- Top plate of a robot's cabinet, under a plastic lid. It carries two doors, their drive and the electronics.
- Datum: robot's centre, x toward the doors.
- Four posts with M5 threads: x -140 and 96, y ±185.
- Door spindles at (170, ±175), in bushes 18 outside; crank at (138.2, 0), in a bush 14 outside. Up to 550 N sideways on each spindle.
- Lid: inside 447 x 444, centred at x -11.5. M4 bosses at (-219, ±75) and (203, ±120), which stray by up to 1 over their diagonal.
- Side skins rise past it from x -75 to 189, in line with the lid; up to x 112 their rear edges and screw bosses reach inward to y ±210. Each hangs on two angles, screwed down with M4 at x -40 and 108, y ±201.
- Computer, screw pitch 80 x 144; control board, 88 x 138; 40 mm fan, pitch 32, and loudspeaker, pitch 33, at the rear corners, needing air.
- Door motor on three spacers, M4, at (127.2, 27), (93.2, -32) and (164.2, -42); its two end switches, M3, at (138.2, -60) and (180.1, -43).
- Depth camera's bracket, M4, at (-229, ±35). Leads of two light strips, in bushings for 12.7 holes, at (-33, ±183).
- Cable bundle, 20 thick, at (70, 183), in a bushing for a 25.4 hole.
- 1,000 a year.

Nearly every neighbour needs a hole in one level plane, so a single laser-cut plate locates them all: 5052 aluminium, 4.76 thick. It weighs 2.3 kg, where steel would weigh 7, and at the robot's top that matters for tipping.

The bush seats for spindles and crank are reamed to H7, for the pressed bushes. That sets only their size: their spacing, on which the door linkage depends, comes from the laser, since a reamer follows its hole. At 550 N, a bush 16 in bore and about 5 long sees 7 MPa.

The outline is 444 x 441, which leaves about 1.5 all round inside the lid. Both sides are cut back to y ±208 for the skins. The lid's holes are 5.4 for M4, to take up its bosses' stray.

Computer, board, fan, loudspeaker and motor spacers screw into threads in the plate, so no nuts are needed underneath. Slots under fan and loudspeaker, and four more along the sides, let air and sound through. The edges are broken on the mill.

CAD program (CadQuery, mm):

```python
"""Roof."""

import math
import cadquery as cq

WALL = 3  # mouldings and plastic sheet
PLATE = 4.76
CLEAR = {3: 3.4, 4: 4.5, 5: 5.5, 6: 6.6}  # clearance holes by thread
SIDES = (-1, 1)  # right, left
HALF, FRONT, CORNER = 225, 215, 50
CABINET = (-238, FRONT, HALF, 83, CORNER)
WRAP = (-203, 135, 210, 50, CORNER)
DOOR_GAP = 2
DRUM_R = CORNER - WALL - DOOR_GAP  # each leaf's corner is a drum about its pivot, so that no gap opens at the jamb as it turns
PIVOT_X, PIVOT_Y, DOOR_SWING = FRONT - DRUM_R, HALF - CORNER, 90
FRAME_HANGERS = (-40, 108)
LID_BOSSES = [(x, side * y) for x, y in ((-219, 75), (203, 120)) for side in SIDES]
LID_HOLE_D = 5.4  # in the roof, for M4: the moulded lid's bosses stray by 1 over their diagonal
CRADLE_TOE = -234
LEAD_HOLE_D = 12.7
TRUNK_TOP_X = 70
TRUNK_Y = 183
TRUNK_D = 25.4
PLATE_IN, ROOF_NOTCH = 4.5, (-80, 152, 208)
UPRIGHT_X = (-140, 96)
UPRIGHT_Y = 185
UPRIGHTS = [(x, side * UPRIGHT_Y) for x in UPRIGHT_X for side in SIDES]
ANGLE_HOLE = 9
COMPUTER_X = -105
COMPUTER_HOLES = (80, 144)
CONTROL_X = 25
CONTROL_HOLES = (88, 138)
FAN_AT, FAN_HOLES, SPEAKER_AT, SPEAKER_HOLES = (-209, 118), 32, (-209, -118), 33
THROW, LEVER_L, LEVER_ANGLE, CRANK_ANGLE = 36, 45, 135, 90
SPACER_D = 8
CRANK_W = 14
SPINDLE_D = 16
CRANK_SHAFT_D = 12
TIP_SHUT, TIP_OPEN = ((PIVOT_X + LEVER_L * math.cos(math.radians(a)), PIVOT_Y + LEVER_L * math.sin(math.radians(a))) for a in (LEVER_ANGLE, LEVER_ANGLE + DOOR_SWING))  # the left lever's
CRANK_X = TIP_OPEN[0]
LINK_L = math.dist((CRANK_X, THROW), TIP_SHUT)
CRANK_OPEN = math.degrees(math.asin((THROW ** 2 + TIP_OPEN[1] ** 2 - LINK_L ** 2) / (2 * THROW * TIP_OPEN[1])))
CRANK_SWING = CRANK_ANGLE - CRANK_OPEN
STOP_OFFSET = (CRANK_W + SPACER_D) / 2
MOTOR_POSTS = [(-STOP_OFFSET, STOP_OFFSET * math.tan(math.radians(CRANK_SWING / 2))), (-45, -32), (26, -42)]  # about the shaft; the first stops the crank, shut and open
END_SWITCH_R = THROW + CRANK_W / 2 + 1
END_SWITCH_SCREW = 16


def polar(r, degrees):
    return r * math.cos(math.radians(degrees)), r * math.sin(math.radians(degrees))


def grid(x, y, pitch):
    """Four points about x, y."""
    return [(x + i * pitch[0] / 2, y + j * pitch[1] / 2) for i in SIDES for j in SIDES]


PIVOTS = [(PIVOT_X, side * PIVOT_Y) for side in SIDES]
END_SWITCH_ANGLES = (180 + CRANK_ANGLE, CRANK_OPEN)  # shut, open
END_SWITCH_SCREWS = [(CRANK_X + x, y) for x, y in (polar(END_SWITCH_R + END_SWITCH_SCREW, a) for a in END_SWITCH_ANGLES)]
SPACERS = [(CRANK_X + x, y) for x, y in MOTOR_POSTS]
DRIVE_BORES, DRIVE_TAPS = {SPINDLE_D + 2: PIVOTS, CRANK_SHAFT_D + 2: [(CRANK_X, 0)]}, {4: SPACERS, 3: END_SWITCH_SCREWS}
HANGERS = [(x, side) for x in FRAME_HANGERS for side in SIDES]
CAMERA_FOOT = [(CRADLE_TOE + 5, side * 35) for side in SIDES]
LIGHT_Y = 183
LIGHT_HOLE_X = -33
ROOF_TAPS = {4: DRIVE_TAPS[4] + [(x, side * (WRAP[2] - ANGLE_HOLE)) for x, side in HANGERS] + CAMERA_FOOT + grid(COMPUTER_X, 0, COMPUTER_HOLES) + grid(CONTROL_X, 0, CONTROL_HOLES),
             3: DRIVE_TAPS[3] + grid(*FAN_AT, (FAN_HOLES, FAN_HOLES)) + grid(*SPEAKER_AT, (SPEAKER_HOLES, SPEAKER_HOLES))}

rear, front, half, r_rear, r_front = CABINET
roof = (
    cq.Workplane("XY", origin=(0, 0, PLATE))
    .moveTo((rear + front) / 2, 0)
    .rect(front - rear - 2 * PLATE_IN, 2 * (half - PLATE_IN))
    .extrude(-PLATE)
    .edges("|Z and <X").fillet(r_rear - PLATE_IN)
    .edges("|Z and >X").fillet(r_front - PLATE_IN)
)

rear, front, half = ROOF_NOTCH
notch = (
    cq.Workplane("XY")
    .box(front - rear, 40, PLATE, centered=(True, True, False))
    .edges("|Z").fillet(3)
)
for side in SIDES:  # for the side frames
    roof = roof.cut(notch.translate(((rear + front) / 2, side * (half + 20), 0)))

roof = (
    roof
    .pushPoints([(x, y + dy) for x, y in (FAN_AT, SPEAKER_AT) for dy in (-10, 0, 10)])  # grilles
    .slot2D(26, 5)
    .cutBlind(-PLATE)
    .pushPoints([(x, side * 209) for x in (-145, -107) for side in SIDES])  # air inlets
    .slot2D(32, 8)
    .cutBlind(-PLATE)
    .pushPoints(UPRIGHTS).hole(CLEAR[5])
    .pushPoints(LID_BOSSES).hole(LID_HOLE_D)
)
for d, points in DRIVE_BORES.items():
    roof = roof.pushPoints(points).hole(d)  # H7
roof = (
    roof
    .pushPoints([(TRUNK_TOP_X, TRUNK_Y)]).hole(TRUNK_D)
    .pushPoints([(LIGHT_HOLE_X, side * LIGHT_Y) for side in SIDES]).hole(LEAD_HOLE_D)
)
for thread, points in ROOF_TAPS.items():
    roof = roof.pushPoints(points).hole(thread)

result = roof
```
